A drone's 9.5 kg battery is dropped in by hand between sorties. One rail on each side guides and carries it. Datum: the middle of the rail's top edge, on its mounting face.

- It mounts on an upright plastic cheek, 3 mm thick and 80 mm high, its top level with the datum, with 4.5 mm holes at 31 mm either side of the datum, 15 and 53 mm down. Screws enter from behind.
- The battery's groove is 76.6 mm wide. Its floor lies 12.3 mm from the cheek.
- The groove ends upward in a shoulder, which rests on the rail at datum height and reaches to within 2 mm of the cheek.
- Load: half the battery at a 2 g touchdown, 93 N downward.
- Thousands of insertions, dusty and wet, without grease.
- 800 a year.

Dry sliding in dust points to acetal, which needs no grease and doesn't swell much when wet. The rail is a plain block, milled from plate, because its shape is too simple to repay a mould at 800 a year.

It is 76 mm wide and 12 mm thick, which leaves 0.3 mm of play at each side and at the groove's floor. At 78 mm high it stays on its cheek. Round the top, three edges are ramped at 30 degrees and draw in by 3 mm, so the groove finds the rail without catching.

The remaining top face is 70 x 9 mm, of which the shoulder covers 7 mm: 93 N / 490 mm² = 0.19 MPa. Four M4 threads go right through. The screws come from the cheek's side, so no head stands in the battery's way.

The model, in FreeCAD:

```python
"""Battery rail. Runs in the pack's groove and carries its shoulder: y up from its top, z toward the pack"""

import math
import FreeCAD as App
import Part
from FreeCAD import Vector

ARM_Z = 510
FRAME_H = 80
FRAME_TOP = ARM_Z + FRAME_H / 2
RAIL_W = 76
RAIL_H = 78
RAIL_T = 12
RAIL_RAMP = 3
RAIL_SCREWS = [(x, z) for x in (225, 287) for z in (497, 535)]


def outline(x, y, z):
    """A rectangle across the rail at height y, reaching x and z to each side of the middle."""
    return Part.makePolygon([Vector(-x, y, -z), Vector(x, y, -z), Vector(x, y, z), Vector(-x, y, z), Vector(-x, y, -z)])


RAIL_X = sum(x for x, _ in RAIL_SCREWS) / 4
RAIL_HOLES = [(x - RAIL_X, z - FRAME_TOP) for x, z in RAIL_SCREWS]

ramp = RAIL_RAMP / math.tan(math.radians(30))
top = Part.makeLoft([
    outline(RAIL_W / 2, -ramp, RAIL_T),
    outline(RAIL_W / 2 - RAIL_RAMP, 0, RAIL_T - RAIL_RAMP),
], True, True)
top = top.common(Part.makeBox(RAIL_W, ramp, RAIL_T, Vector(-RAIL_W / 2, -ramp, 0)))

rail = Part.makeBox(RAIL_W, RAIL_H - ramp, RAIL_T, Vector(-RAIL_W / 2, -RAIL_H, 0))
rail = rail.fuse(top).removeSplitter()
for x, y in RAIL_HOLES:
    rail = rail.cut(Part.makeCylinder(4 / 2, RAIL_T, Vector(x, y, 0)))

result = rail
Part.show(result)
```
